Low on the back of a welding positioner's column is a window, 190 wide and 120 high, where the cables enter. Design the plate that closes it.

All positions are from the window's centre. Four M5 button-head screws, heads 9.5 across, sit in the column at x = ±111, y = -76 and 55. The column's foot flange begins 125 below the centre.

Two trunk cables of up to 30 come in at the bottom, to sockets behind the window at x = ±62. Their plugs are too large to thread through a hole, and the plate has to come off without unplugging them.

The plate also carries the terminal for the welding return. Its insulated body is 88 × 27, with a tail of 37 × 17 that goes through into the column and two M6 screws 62 apart. It is indoors, with dust and spatter about. We build 100 a year.

The cables decide the shape. Two notches, 50 wide and open at the lower edge, let the plate drop over them with the plugs in place. They end in a round 25 below the window's centre, which leaves 35 of height above the window's lower edge for a 30 cable.

A 30 cable fills only about half of each 50 × 35 opening, and dust and spatter would come in through the rest. So a flap of silicone rubber covers both on the outside, 170 wide, 66 high and 3 thick, from 4 to 70 below the window's centre. It has a hole for each cable and a slit from there to its lower edge, so that it too drops over the cables. Three M4 screws with wide washers, and nuts inside the window, hold it through 4.5 holes at x = 0 and ±75, 14 below the window's centre. Under the window the plate's thickness leaves a gap of 2 behind the flap, which opens only downward.

The plate is 244 × 166 and overlaps the window by 27 at each side. Keyholes take the four screws: the heads pass through a 10 hole, and the plate then slides down 9 until the screws sit at the top of 5.5 slots. The screws need only be loosened.

The terminal goes above the notches, on the centre line, 20 above the window's centre. Its opening is 38 × 18, with two 6.6 holes beside it.

Flat DC01 sheet, 2 thick, is enough for a cover that carries one terminal. Everything is cut by laser in one pass, with no bend. The edges are tumbled before powder coating, because hands and cables touch them.

The model, in CadQuery:

```python
"""Connector plate.

Its origin is the plate's middle, 14 below the window's centre; y is up, and the side on the column is z = 0.
"""

import cadquery as cq

ENTRY = (244, 166, 2)
ENTRY_NOTCH = 50
ENTRY_NOTCH_X = 46
ENTRY_NOTCH_TOP = -11
ENTRY_SCREWS = [(x, z) for x in (-111, 111) for z in (-62, 69)]
TERMINAL_Z, TERMINAL_SCREW_X = 34, 31  # on the connector plate
FLAP_SCREWS = [(x, 0) for x in (-75, 0, 75)]  # M4, for the rubber flap over the notches
CLEAR = {3: 3.4, 4: 4.5, 5: 5.5, 6: 6.6, 8: 9, 10: 11, 12: 13.5, 16: 17.5, 20: 22}


def keyhole(angle):
    """A slot for an M5 screw at the origin, and the hole that passes its head."""
    slot = cq.Workplane("XY").center(4, 0).slot2D(8 + CLEAR[5], CLEAR[5]).extrude(ENTRY[2])
    head = cq.Workplane("XY").center(9, 0).circle(5).extrude(ENTRY[2])
    return slot.union(head).rotate((0, 0, 0), (0, 0, 1), angle)


window = (
    cq.Workplane("XY")
    .box(38, 18, ENTRY[2], centered=(True, True, False))
    .edges("|Z")
    .fillet(2)
    .translate((0, TERMINAL_Z, 0))
)

plate = (
    cq.Workplane("XY")
    .box(*ENTRY, centered=(True, True, False))
    .edges("|Z")
    .fillet(8)
    .pushPoints([(s * ENTRY_NOTCH_X, ENTRY_NOTCH_TOP - ENTRY[1] / 2) for s in (-1, 1)])
    .slot2D(ENTRY[1], ENTRY_NOTCH, 90)
    .cutBlind(ENTRY[2])
    .pushPoints(FLAP_SCREWS)
    .circle(CLEAR[4] / 2)
    .cutBlind(ENTRY[2])
    .pushPoints([(s * TERMINAL_SCREW_X, TERMINAL_Z) for s in (-1, 1)])
    .circle(CLEAR[6] / 2)
    .cutBlind(ENTRY[2])
    .cut(window)
)
for x, y in ENTRY_SCREWS:
    plate = plate.cut(keyhole(-90).translate((x, y, 0)))

result = plate
```
